A brushed motor in a small servo needs a pinion on its plain 1.5 mm shaft. From the motor's face, the nose ends at 1.2 mm, the shaft at 4.8 mm, and a fixed ceiling closes the room at 5.1 mm; the space round the shaft is 3.9 mm across. The pinion drives a 51-tooth brass wheel of module 0.3, shifted −0.45, at 9 mm centres and 5.67:1, whose face lies between 3.4 and 4.6 mm and can float 0.1 mm toward the motor and 0.2 mm away from it. Torque reaches 11.3 mN m and speed 21,000 rpm. Annual quantity: 100,000.

The ratio leaves nine teeth, few enough to be undercut. A shift of +0.45 all but cures that, since (17 − 9) / 17 = 0.47 would remove it entirely. It also raises the root diameter to 2.2 mm, which leaves 0.37 mm of wall round the shaft.

The tooth force is small, 11.3 mN m / 1.35 mm = 8.4 N, but these teeth turn fastest of all. I use 42CrMo4 bar already at 30 HRC, turned, reamed and hobbed. It is hard enough against brass, and with no heat treatment afterwards the thin wall and the bore keep their size.

The bore is 1.485 mm, a 0.015 mm press that needs no key. At 2.2 mm long the pinion ends flush with the shaft and covers the wheel's face wherever it floats, with at least 0.7 mm to spare at the edge toward the motor; at the other edge the float can use up all of the 0.2 mm margin. Its tips are 3.6 mm across, inside the space given.

CAD program (build123d, mm):

```python
"""Motor pinion. z = 0 is its end toward the motor, 2.6 mm from the motor's face."""

from functools import cache
from math import acos, cos, pi, radians, sin, tan
from build123d import *

MESH_1 = (0.3, 9, 51, 0.45, 0.06)
PRESSURE_ANGLE = 20
MOTOR_PINION_L = 2.2
MOTOR_PINION_BORE = 1.485
UP = (Align.CENTER, Align.CENTER, Align.MIN)


def level(z):
    return Plane.XY.offset(z)


def tip_d(module, teeth, shift):
    return module * (teeth + 2 + 2 * shift)


def root_d(module, teeth, shift):
    return module * (teeth - 2.5 + 2 * shift)


def pinion_of(mesh):
    return mesh[0], mesh[1], mesh[3]


def half_tooth(r, module, teeth, shift, backlash=0):
    """Half the angle that an involute tooth takes up at radius r."""
    a = radians(PRESSURE_ANGLE)
    at = acos(min(module * teeth / 2 * cos(a) / r, 1))
    return (pi / 2 + 2 * shift * tan(a) - backlash / module) / teeth + tan(a) - a - tan(at) + at


def polar(r, a):
    return r * cos(a), r * sin(a)


def gear_outline(module, teeth, shift, backlash=0):
    """Spur teeth, the first on +x, drawn a little past the blank. Each involute is an arc, without the hob's root fillet"""
    root, tip = root_d(module, teeth, shift) / 2, tip_d(module, teeth, shift + 0.02) / 2
    foot = max(root, module * teeth / 2 * cos(radians(PRESSURE_ANGLE)))
    flank = [(r, half_tooth(r, module, teeth, shift, backlash)) for r in (foot, (foot + tip) / 2, tip)]
    pitch, wide, land = 2 * pi / teeth, flank[0][1], flank[2][1]
    edges = []
    for a in (k * pitch for k in range(teeth)):
        for side in (-1, 1):
            edges.append(Edge.make_three_point_arc(*[polar(r, a + side * h) for r, h in flank]))
            if foot > root:
                edges.append(Edge.make_line(polar(root, a + side * wide), polar(foot, a + side * wide)))
        edges.append(Edge.make_line(polar(tip, a - land), polar(tip, a + land)))
        edges.append(Edge.make_three_point_arc(*[polar(root, a + h) for h in (wide, pitch / 2, pitch - wide)]))
    return Face(Wire(edges))


def tooth_gaps(z, gear, backlash=0):
    """The sketch that cuts the teeth into a turned blank."""
    with BuildSketch(level(z)) as gaps:
        Circle(tip_d(*gear) / 2 + 1)
        add(gear_outline(*gear, backlash), mode=Mode.SUBTRACT)
    return gaps.sketch


@cache
def make_motor_pinion():
    gear = pinion_of(MESH_1)
    with BuildPart() as pinion:
        Cylinder(tip_d(*gear) / 2, MOTOR_PINION_L, align=UP)
        extrude(tooth_gaps(0, gear), MOTOR_PINION_L, mode=Mode.SUBTRACT)
        Hole(MOTOR_PINION_BORE / 2)
    return pinion.part


result = make_motor_pinion()
```
